When a fork's load stage is centred, a fixed proximity sensor must see metal. This part is that metal, fixed to the stage's side bar at mid-length.

From the bar's outer face and underside: the bar has two M3 threads, 8 and 15 mm up. The sensor looks upward from 6.5 mm below the underside, with its axis 3 mm inside the outer face. It detects metal at up to 4 mm, and the gap should be about 2.5 mm, adjustable at assembly.

The load plate overhangs the bar by 4.5 mm, and nothing may stand out further, screw heads included. A rail and the cam below it pass 13 mm inside the outer face. The stage moves at up to 1 m/s. It's damp, and we need 120 a year.

An angle in 2 mm 304 sheet, laser cut and bent once, does this. The upright leg lies on the bar, and a short foot turns in beneath it, over the sensor.

The foot's underside sits 4 mm below the bar, which gives the 2.5 mm gap. It reaches 11 mm inside the bar's outer face, so the passing rail and cam clear it by 2 mm.

Both M3 screws share one upright slot, 3.4 mm wide. The flag can be lowered from its normal place to close the gap, and two screws keep it from turning. With low button heads, leg and screw stand out less than 4 mm, inside the load plate's overhang.

It's 40 mm wide along the travel. At 1 m/s that keeps metal over the sensor for about 40 ms.

CAD program (build123d, mm):

```python
"""Sensor flag."""

import math
from build123d import *

CLEAR = {3: 3.4, 4: 4.5, 5: 5.5, 6: 6.6, 8: 9}
SHEET_CORNER = 2
FLAG_T = 2
FLAG_W = 40
FLAG_H = 31
FLAG_FOOT = 13
FLAG_SCREW_Z, FLAG_SLOT_TOP = [12, 19], 26  # above the flag's underside


def angle_section(plane, t, long_leg, short_leg):
    """Sheet bent square at an inner radius of t. The outer corner is the origin; the legs' signs give their ways."""
    u, v = math.copysign(t, long_leg), math.copysign(t, short_leg)
    with BuildSketch(plane) as section:
        Polygon((0, 0), (long_leg, 0), (long_leg, v), (u, v), (u, short_leg), (0, short_leg), align=None)
        fillet(section.vertices().sort_by_distance((u, v, 0))[0], t)
        fillet(section.vertices().sort_by_distance((0, 0, 0))[0], 2 * t)
    return section.sketch


with BuildPart() as flag:
    extrude(angle_section(Plane.XZ, FLAG_T, FLAG_FOOT, FLAG_H), amount=FLAG_W / 2, both=True)
    fillet(flag.edges().filter_by(Axis.Z).group_by(Axis.X)[-1] + flag.edges().filter_by(Axis.X).group_by(Axis.Z)[-1], SHEET_CORNER)
    with BuildSketch(Plane.YZ):
        with Locations((0, (FLAG_SCREW_Z[0] + FLAG_SLOT_TOP) / 2)):
            SlotCenterToCenter(FLAG_SLOT_TOP - FLAG_SCREW_Z[0], CLEAR[3], rotation=90)
    extrude(amount=FLAG_T, mode=Mode.SUBTRACT)

result = flag.part
```
